A bench power supply for gel electrophoresis, carried between rooms, needs a removable cover for the top and upper sides of its case. Mains parts lie beneath it.

Datum, in mm: X from mid-width, Y rearward from the front plate's face, Z down from the plates' top edges.

- Two upright plates, 293 wide with 3 mm corner radii, carry the cover at Z 0. They span Y 0 to 2 and 159 to 161. Films on the front one reach Y -0.7 and, lower down, the rocker of the mains switch reaches Y -10.7. The rear one has open air slots and, from Z 7 down, a mains inlet whose flange reaches Y 164.
- Brackets with faces at X ±147 offer four M4 threads, at Y 14 and 147, Z 47.
- The lower case has its rim at Z 57.15, sides at X ±150 and ends at Y -7 and 163. Outer faces finish flush.
- Any one fixing takes 50 N along Y.
- Spilled buffer must stay out and drip clear of the films.
- Wiping: water or 70% ethanol.
- Inside air: 51 °C. The cover must not feed a fire.
- 400 a year; tooling for the whole unit is capped at 3,000 euros.

The cover has a roof, two sides and no ends, so one sheet with two bends makes it. The sheet is cut, then bent hot over a simple form, and two strips are bonded onto its roof. An injection mould this size would cost several times the tooling limit.

I chose flame-retardant ABS, 3 mm thick, which fills the step from the brackets at X 147 to the flush face at 150. With its strips it weighs (410 × 170 × 3 + 2 × 288 × 3 × 5) mm³ × 1.17 g/cm³ = 0.25 kg. Steel of 1 mm would weigh 0.55 kg and need paint and an earth bond.

- **Roof:** it has no openings, and its front edge stands 6.3 mm ahead of the films, so drips fall clear of them.
- **Rear edge:** it stands only 2 mm behind the rear plate and 1 mm short of the inlet's flange, so from a plain edge a spill could run onto the mains inlet and into the air slots. A strip of the same flame-retardant ABS, 3 mm thick and 5 mm high, is therefore bonded along it over the roof's flat 288 mm. A puddle on level plastic spreads once it is about 4 mm deep, so the strip turns it to the sides.
- **Front edge:** the mains switch's rocker stands 3.7 mm ahead of it, so drips from a plain edge would land on the rocker and could run into the switch. This edge has a second such strip, so that spills leave over the sides only.
- **Bends:** the inside radius is 3 mm, one sheet thickness, and clears the plates' rounded corners.
- **Sides:** they end 0.3 mm above the lower rim, so the roof seats on the plates first.
- **Holes:** four of 4.5 mm give M4 screws 0.25 mm of play all round. One screw taking all 50 N presses on the sheet with 50 / (4 × 3) = 4 MPa.

Still to be tested: ethanol on the bends and at the strips' bonds, where ABS may crack, and buffer creeping in at the 0.3 mm seam, which has no gasket and, with both strips on, meets every spill from the roof.

The part in OpenSCAD (millimetres):

```openscad
// Upper shell, drawn roof down: z 0 is the roof's outer face, and z 3 is the brief's Z 0.
// y 0 is mid-depth, the brief's Y 78. HEIGHT is that of the whole case.

$fn = 96;

WIDTH = 300;
DEPTH = 170;
HEIGHT = 120;
WALL = 3;
BEND_R = 3;
SEAM_GAP = 0.3;
STRIP_H = 5;  // strips of the same sheet, bonded onto the roof
CASE_SCREW_Y = [-64, 69];
CASE_SCREW_Z = -10;  // from the whole case's mid-height; minus is towards the roof
M4_CLEAR = 4.5;

leg = (HEIGHT - SEAM_GAP) / 2;
eps = 0.1;

module rounded_rect(width, height, r) {
    offset(r = r)
        square([width - 2 * r, height - 2 * r], center = true);
}

module profile() {
    intersection() {
        translate([0, HEIGHT / 2])
            difference() {
                rounded_rect(WIDTH, HEIGHT, BEND_R + WALL);
                rounded_rect(WIDTH - 2 * WALL, HEIGHT - 2 * WALL, BEND_R);
            }
        translate([-WIDTH / 2, 0])
            square([WIDTH, leg]);
    }
}

// along the roof's front and rear edges, so that spills leave over the sides
module strips() {
    for (y = [-(DEPTH - WALL) / 2, (DEPTH - WALL) / 2])
        translate([0, y, (eps - STRIP_H) / 2])
            cube([WIDTH - 2 * (BEND_R + WALL), WALL, STRIP_H + eps], center = true);
}

module shell() {
    difference() {
        rotate([90, 0, 0])
            linear_extrude(height = DEPTH, center = true)
                profile();

        // case screws, through both sides
        for (y = CASE_SCREW_Y)
            translate([0, y, HEIGHT / 2 + CASE_SCREW_Z])
                rotate([0, 90, 0])
                    cylinder(d = M4_CLEAR, h = WIDTH + 2 * eps, center = true);
    }

    strips();
}

shell();
```
